When a crew drops a fresh battery into the drone, this part leads it home and then keeps it upright. One stands at each end of the pack.

It is fixed to an upright sheet-metal guide that has two M3 nuts on its far side, 80 mm apart, one above the other. The pack's end passes 0.5 mm in front of that sheet. In it runs a groove, 12 mm wide and 5 mm deep, centred on the line of the nuts and open at the bottom.

The pack weighs about 5 kg and comes from above, often tilted and in a hurry. Its plug needs it within 1 mm sideways. Grit and rain are normal, and nobody will grease anything. Make 800 a year.

A dry, gritty slide against metal calls for acetal, which needs no grease. At 800 a year the key is milled from stock, outline and holes from above and then the back.

It is 11.5 mm wide, so it has 0.25 mm on each side of the groove, well inside the plug's 1 mm. It stands 5.25 mm off the sheet: 0.5 mm to the pack and 4.75 into the groove, with 0.25 left at the bottom.

For tilted packs the top 16 mm narrows to about 3 mm, and a 3.5 mm chamfer leans the front edge back, so the groove finds the key in both directions. A length of 120 mm guides the pack long before the plug arrives, and reaches 28 mm above the upper screw.

Both screw heads sit in 6.35 mm counterbores, 2.8 mm deep, clear of the groove's floor.

CAD program (CadQuery, mm):

```python
"""Guide key. It lies along x on its back; the nose tapers both ways."""

import math
import cadquery as cq

CLEAR = {3: 3.4, 4: 4.5, 5: 5.5, 6: 6.6}       # clearance holes
PACK_PLAY = 0.5
GROOVE = (12, 5)
GROOVE_PLAY = 0.25
GUIDE_KEY_LONG = 120
GUIDE_NOSE = 16
GUIDE_RAMP = 3.5
GUIDE_SCREWS = (12, 92)
GUIDE_SINK = (6.35, 2.8)


def mirrored(half):
    return half + [(x, -y) for x, y in half[::-1]]


GUIDE_KEY_WIDE, GUIDE_KEY_T = GROOVE[0] - 2 * GROOVE_PLAY, PACK_PLAY + GROOVE[1] - GROOVE_PLAY


def guide_key_plan():
    half = GUIDE_KEY_WIDE / 2
    return mirrored([(0, half), (GUIDE_KEY_LONG - GUIDE_NOSE, half), (GUIDE_KEY_LONG, half / 4)])


ramp = (
    cq.Workplane("XZ")
    .polyline([
        (GUIDE_KEY_LONG - GUIDE_RAMP, GUIDE_KEY_T),
        (GUIDE_KEY_LONG, GUIDE_KEY_T),
        (GUIDE_KEY_LONG, GUIDE_KEY_T - GUIDE_RAMP),
    ])
    .close()
    .extrude(GUIDE_KEY_WIDE / 2, both=True)
)

result = (
    cq.Workplane("XY")
    .polyline(guide_key_plan())
    .close()
    .extrude(GUIDE_KEY_T)
    .edges("|Z and <X")
    .fillet(1)
    .cut(ramp)
    .faces(">Z")
    .workplane(origin=(0, 0, 0))
    .pushPoints([(x, 0) for x in GUIDE_SCREWS])
    .cboreHole(CLEAR[3], GUIDE_SINK[0], GUIDE_SINK[1])
)
```
